In a walking toy, the swing of a rear leg has to rock the tail (mm; x forward, y out to the left, z up). The leg's arm, 1.6 thick, has a 1.6 hole along y at (-40, 21.2, 35.7) that moves about 4.5 up and down; the tail's lever, 2.4 thick, has a 1.5 hole along x at (-41, 8.7, 65.7) that moves with it. The frame's side wall stands at y 16.5 up to z 43.2, and shell walls stand at x -43.7 and -37.5 from z 63 up. Wagging takes under 1 N, but a tail gripped at its root can load the link with about 29 N before the drive's clutch slips; 100,000 a year are needed, for greased indoor use.

The two holes lie at right angles to each other and keep their directions, but they swing on arcs in different planes, so whatever joins them tilts by about 0.6°. A wire with a loose hook at each end allows that without any joint pieces. It is 1.2 mm stainless wire with three bends of 1.2 mm radius, which a wire bender makes in one go.

From the leg's hole the wire runs in to y 17.5, up beside the frame with 0.4 mm to spare, then slants in over it to the lever. The walls around it keep it in place: the frame stops the lower hook from slipping inward, and the shell walls in front and behind hold the upper one. So it needs no clips.

The offset at the foot costs strength. With 29 N the lower run bends by about 99 N mm, and 99 / 0.17 mm³ = 580 MPa. The wire therefore has to be hard drawn, and the gripped tail is a case to test.

CAD program (CadQuery, mm):

```python
"""Tail rod. The origin is the middle of the leg's hole, which lies at (-40, 21.2, 35.7) in the toy; the axes are the toy's."""

import math
import cadquery as cq

CRANK = (31, 38)
THROW, LEVER = 3, 11
REAR_HIP = (-32, CRANK[1])
LEG_Y = 20.5
LEG_THICK = 3
POST_END = 22.2
REAR_SWING = math.degrees(math.asin(THROW / LEVER))
TAIL_AXIS, TAIL_ARM, LEG_ARM, ARM_THICK = 68, 9, 8.3, 1.6
ROCKER_X = -41
ROD_D = 1.2
ROD_BEND = 1.2
ROD_Y = 17.5
ROD_X = -38.4
TAIL_LEAN = math.degrees(math.asin(LEG_ARM * THROW / LEVER / TAIL_ARM))


def sin(degrees):
    return math.sin(math.radians(degrees))


def cos(degrees):
    return math.cos(math.radians(degrees))


ROD_FOOT = cq.Vector(REAR_HIP[0] - LEG_ARM * cos(REAR_SWING), LEG_Y + (LEG_THICK - ARM_THICK) / 2, REAR_HIP[1] - LEG_ARM * sin(REAR_SWING))
ROD_HEAD = cq.Vector(ROCKER_X, TAIL_ARM * cos(TAIL_LEAN), TAIL_AXIS - TAIL_ARM * sin(TAIL_LEAN))
ROD_POINTS = [cq.Vector(p) - ROD_FOOT for p in ((ROD_FOOT.x, POST_END + 0.8, ROD_FOOT.z), (ROD_FOOT.x, ROD_Y, ROD_FOOT.z), (ROD_FOOT.x, ROD_Y, 50), (ROD_X, ROD_HEAD.y, ROD_HEAD.z), (ROCKER_X - 2.2, ROD_HEAD.y, ROD_HEAD.z))]

path = cq.Wire.makePolygon(ROD_POINTS).fillet(ROD_BEND)

result = (
    cq.Workplane("XZ", origin=ROD_POINTS[0].toTuple())
    .circle(ROD_D / 2)
    .sweep(cq.Workplane(obj=path))
)
```
